Side rollers keep a lifting carriage centred on its post. On one side of the carriage their axles don't adjust; design the support for one end of such an axle.

The axle is an M10 flange bolt whose head and nut flanges are 21.8 mm across. Its axis runs parallel to the carriage's 5 mm steel side sheet, 15 mm outside the sheet's face. The roller sits in a window in that sheet, with one support at each end of its 68 mm sleeve stack.

The roller's worst load is 660 N, pushing the axle straight away from the sheet; each support takes half. The bolt is fully tightened against the support. With two rollers on that side, a machine needs four supports, 800 a year.

Half of 660 N is little: across the hole the lug has (40 - 10.4) x 10 = 296 mm², so the pull gives about 1 MPa. The bolt's flange and the weld set the size instead.

The lug is a flat piece of 10 mm S235, laser-cut, and stands on the sheet on its 40 mm edge. The hole's centre is 15 mm from that edge. A flange of 10.9 mm radius leaves about 4 mm at the root for the weld. Beyond the hole's centre the lug runs on for 20 mm, so the flange is backed all round, and the outer corners have a 10 mm radius.

The hole is a plain 10.4 mm. These rollers are the reference for the carriage's position, so the bolt gets no slot and little play. The lug has no top or bottom and fits at either end of a roller. It is powder-coated with the welded carriage side.

The part in CadQuery (millimetres):

```python
"""Fixed lug."""

import cadquery as cq

PLATE = 5
POST_W = 80
SIDE_GAP = 88
SIDE_FACE = SIDE_GAP / 2 + PLATE
ROLLER_D = 48
ROLLER_OFFSET = (POST_W + ROLLER_D) / 2
AXLE_HOLE = 10.4
ROLLER_LUG_T = 10
ROLLER_LUG_W = 40
ROLLER_LUG_NOSE = 20


def roller_lug_blank():
    back = SIDE_FACE - ROLLER_OFFSET
    return (
        cq.Workplane("XY", origin=(back, 0, 0))
        .box(ROLLER_LUG_NOSE - back, ROLLER_LUG_W, ROLLER_LUG_T, centered=(False, True, True))
        .edges("|Z and >X")
        .fillet(10)
    )


lug = roller_lug_blank().faces(">Z").workplane(origin=(0, 0, 0)).hole(AXLE_HOLE)

result = lug
```
